- Purpose: one of two tines that carry small pallets on a robot forklift.
- Datum: the M4 screw that holds it on top of a crossbar. The bar reaches 6 mm ahead of the screw.
- Behind: the carriage begins 13 mm from the datum.
- Pallet: 45 mm deep; the opening for each tine is 18 mm wide and 8 mm high. All of the pallet's depth should be supported ahead of the bar.
- Load: 2 N, at worst all on one tip.
- Drivers aim by eye, and sometimes hit the pallet or a wall.
- Supply 1,000 a year.

A tine this lightly loaded can be a plain flat strip: 62 × 12 × 2 mm, laser cut from 5052-H32, deburred and anodised.

The 12 mm width leaves 3 mm either side in the pallet's opening for aiming by eye. The tip is 56 mm ahead of the screw, so 50 mm stands clear of the crossbar under a 45 mm pallet. Its corners have a 3 mm radius to help it find the opening. The heel ends 6 mm behind the screw, well short of the carriage.

Four 4.5 mm holes run along the tine at 16 mm; the rear one takes the screw, and the others are free. The first free hole is the weakest section, with 7.5 mm of width left. There, 2 N × 40 mm on 5 mm³ is 16 MPa, far below yield. The tip sags by about 0.15 mm.

The model, in FreeCAD:

```python
"""Fork. The blade points along -x from its screw."""

import FreeCAD as App
import Part
from FreeCAD import Vector

T = 2
HOLE = 4.5  # M4 clearance
CORNER_R = 1.5
FORK_W = 12
FORK_L = 62
FORK_HEEL = 6
FORK_TIP_R = 3
FORK_HOLE_PITCH = 16
FORK_HOLES = 4

blade = Part.makeBox(FORK_L, FORK_W, T, Vector(FORK_HEEL - FORK_L, -FORK_W / 2, 0))
upright = [e for e in blade.Edges if e.BoundBox.ZLength > T / 2]
tip = [e for e in upright if e.CenterOfMass.x < FORK_HEEL - FORK_L / 2]
blade = blade.makeFillet(FORK_TIP_R, tip)
heel = [
    e
    for e in blade.Edges
    if e.BoundBox.ZLength > T / 2 and e.CenterOfMass.x > FORK_HEEL - 0.01
]
blade = blade.makeFillet(CORNER_R, heel)

holes = [
    Part.makeCylinder(HOLE / 2, T + 2, Vector(-k * FORK_HOLE_PITCH, 0, -1))
    for k in range(FORK_HOLES)
]
fork = blade.cut(holes)

result = fork
Part.show(result)
```
